All switchgear of the saw is wired on a bench and then put into the cabinet as one unit. Please design what it is mounted on. Datum: the middle of the cabinet's floor line; first figure across, second up.

It goes in through a door opening 846 wide, from 28 to 652 up, and stands on four bosses tapped M6 at ±400, 60 and 620. It carries:

- three top-hat rails on M5 screws: -205 and 365 at 560; ±365 at 335; ±365 at 120
- two wiring ducts on M5 screws: ±340 at 450 and at 220
- a circuit board on four posts with M3 studs 5 long: -376 and -254, at 486 and 624
- an earth screw M6 at 400, 165.

The load is about 17 kg, and the cabinet rides on a moving bridge. Screws must go in from the front only. Sixty a year.

Screws from the front only means threads in the plate itself, and that sets its thickness. At 5 mm an M5 screw has six turns and the board's M3 studs are held over their full length. Sheet of 2 mm would need nuts behind, out of reach once the unit is in.

It is a flat plate of S235, 840 x 600, zinc-plated so that the earth screw meets bare metal. The width passes the door opening with 3 at each end, and the height with 12 above and below.

One laser cut makes the outline and all holes but the four for M3, those for threads at tapping size: 4.2 for M5 and 5 for M6. M3 needs 2.5, half the plate's thickness, which a laser does not cut cleanly enough to tap; it marks these four centres, and they are drilled. So rails, ducts and board line up without marking out. The four fixing holes are 6.6 for M6 and lie 20 from the edges, where a driver reaches them beside the switchgear. Ten holes are for M5, four for M3 and one for the earth screw. There are no bends: the plate adds 20 kg of its own, so the four corner screws carry 37 kg, about 90 N each. The plate stands upright and the weight acts along it, so 5 mm is stiff enough.

At 37 kg the wired unit is too heavy to lift in by hand, for the cabinet's floor is 1.9 m above the ground. It goes up on a lift table, but the table stops at the door, and the plate's seat is 220 behind it. So two battens 38 high lie front to back on the cabinet's floor, level with the table: the plate slides in on them and stands on them until all four screws are in. The upper screws are 2.5 m above the ground, so the two fitters who steady it stand on a work platform.

The model, in CadQuery:

```python
"""Chassis."""

import cadquery as cq

CLEAR = {3: 3.4, 4: 4.5, 5: 5.5, 6: 6.6, 8: 9, 10: 11, 12: 13.5, 16: 17.5, 20: 22}  # clearance holes


def grid(xs, ys):
    return [(x, y) for x in xs for y in ys]


def both(a):
    return (-a, a)


def row(count, pitch, middle=0):
    return [middle + (k - (count - 1) / 2) * pitch for k in range(count)]


def shifted(points, x, y):
    return [(p[0] + x, p[1] + y, *p[2:]) for p in points]


CABINET = (240, 910, 680)
CHASSIS = (840, 600, 5)
CHASSIS_SCREWS = grid(both(400), (60, 620))
CHASSIS_EARTH = (400, 165)
DIN_L, LONG_DIN_L, DIN_Z, DIN_SCREW_IN = 600, 760, (560, 335, 120), 15
DIN_Y = 80
DUCT, DUCT_Z = (760, 30, 60), (450, 220)
BOARD_AT = (-315, 555)
BOARD_HOLES = grid(both(61), both(69))


def holes(points, d):
    return cq.Workplane("YZ").pushPoints(points).circle(d / 2).extrude(CHASSIS[2])


DIN_HOLES = grid(row(2, DIN_L - 2 * DIN_SCREW_IN, DIN_Y), DIN_Z[:1]) + grid(row(2, LONG_DIN_L - 2 * DIN_SCREW_IN), DIN_Z[1:])
DUCT_HOLES = grid(both(DUCT[0] / 2 - 40), DUCT_Z)

result = (
    cq.Workplane("YZ")
    .center(0, CABINET[2] / 2)
    .rect(*CHASSIS[:2])
    .extrude(CHASSIS[2])
    .edges("|X")
    .fillet(5)
    .cut(holes(CHASSIS_SCREWS, CLEAR[6]))
    .cut(holes([CHASSIS_EARTH], 6))  # M6
    .cut(holes(DIN_HOLES + DUCT_HOLES, 5))  # M5
    .cut(holes(shifted(BOARD_HOLES, *BOARD_AT), 3))  # M3
)
```
